- The part shuts a belt room in the side of a robot forearm against powder and wash-down.
- Datum: bend axis, x forward, z up. Reference line on the forearm's side face, with corner radii: (−390, 52, r14), (−360, 86, r30), (−204, 88, r400), (0, 56), (0, −55), (−190, −12, r300), (−278, −16, r100), (−318, −36, r40), (−390, −36, r14), joined to a 118 mm disc on the axis by r60 blends.
- The face reaches at least to this line, and its edge is rounded 2 mm. The room's opening starts 11 mm inside the line.
- Twelve M3 threads, 8 mm deep, equally spaced, 7 mm inside the reference line.
- A pulley turns 1.5 mm below the face, so nothing may project inward.
- Outside, screw heads must not catch hoses.
- Sealant goes under the part. It comes off for belt service. 1,500 a year.

A flat lid is enough, since the pulley stays 1.5 mm below the face. I cut it by laser from 5052-H32 sheet, which needs no tool for this curved outline, and paint it.

The outline is drawn 2 mm inside the reference line. That clears the rounded edge, so the lid lies wholly on the flat and has up to 9 mm of land for the sealant.

The heads must be flush, so the twelve holes are countersunk to 6.9 mm. That cone takes 1.75 mm of depth down to the 3.4 mm hole. In 3 mm sheet, 1.25 mm of straight hole remains under it; 2 mm sheet would keep only 0.25. The heads end 0.09 mm below the surface.

The part in CadQuery (millimetres):

```python
"""Right forearm cover, drawn lying on its inner face: x runs forward, with the bend axis at (640, 0), y is up on the forearm, and z points outward."""

from math import sin, tan
import cadquery as cq

FOREARM_LENGTH = 640
CLEAR = {3: 3.4, 4: 4.5, 5: 5.5, 6: 6.6, 8: 9, 16: 18}
FOREARM_X = 250
CHEEK_R = 59
COVER_T = 3


def face_up(wire):
    """The flat face within a wire, looking along +z."""
    face = cq.Face.makeFromWires(wire)
    return face if face.normalAt().z > 0 else face.mirror("XY")


def outline(corners):
    """A closed outline through corners (u, v) or (u, v, radius)."""
    if sum(a[0] * b[1] - a[1] * b[0] for a, b in zip(corners, [*corners[1:], corners[0]])) < 0:
        corners = corners[::-1]
    points, bends = [cq.Vector(*c[:2]) for c in corners], []
    for k, (corner, p) in enumerate(zip(corners, points)):
        back, on = (points[k - 1] - p).normalized(), (points[(k + 1) % len(points)] - p).normalized()
        radius, half = sum(corner[2:]), back.getAngle(on) / 2
        reach = radius / tan(half)
        bends.append([p + back * reach, p + (back + on).normalized() * (radius / sin(half) - radius), p + on * reach] if radius else [p])
    edges = []
    for last, bend in zip([bends[-1], *bends], bends):
        edges.append(cq.Edge.makeLine(last[-1], bend[0]))
        if len(bend) == 3:
            edges.append(cq.Edge.makeThreePointArc(*bend))
    joined = edges[0].fuse(*edges[1:])
    return face_up(cq.Wire.combine(joined.Edges())[0]).clean()


BEND_AXIS = (FOREARM_LENGTH, 0)


def cheek_outline(inset=0):
    """The forearm from the side: humped at the rear, and round about the bend axis."""
    x, r = FOREARM_LENGTH, CHEEK_R
    root = [(322, -36, 40), (FOREARM_X, -36, 14)]
    arm = outline([(FOREARM_X, 52, 14), (280, 86, 30), (436, 88, 400), (x, 56), (x, -55), (450, -12, 300), (362, -16, 100), *root])
    disc = cq.Face.makeFromWires(cq.Wire.makeCircle(r, cq.Vector(*BEND_AXIS), cq.Vector(0, 0, 1)))
    cheek = arm.fuse(disc).clean().Faces()[0]
    cheek = cheek.fillet2D(60, [v for v in cheek.Vertices() if x - r < v.X < x]).clean()
    if inset:
        cheek = face_up(cheek.outerWire().offset2D(-inset)[0]).clean()
    return cheek.outerWire()


COVER_SCREWS = [(round(p.x, 1), round(p.y, 1)) for p in cheek_outline(7).positions([(k + 0.5) / 12 for k in range(12)])]
SUNK_D = 6.9

cover = (
    cq.Workplane("XY")
    .add(cheek_outline(2))
    .toPending()
    .extrude(COVER_T)
    .faces(">Z")
    .workplane(origin=(0, 0, 0))
    .pushPoints(COVER_SCREWS)
    .cskHole(CLEAR[3], SUNK_D, 90)
)

result = cover
```
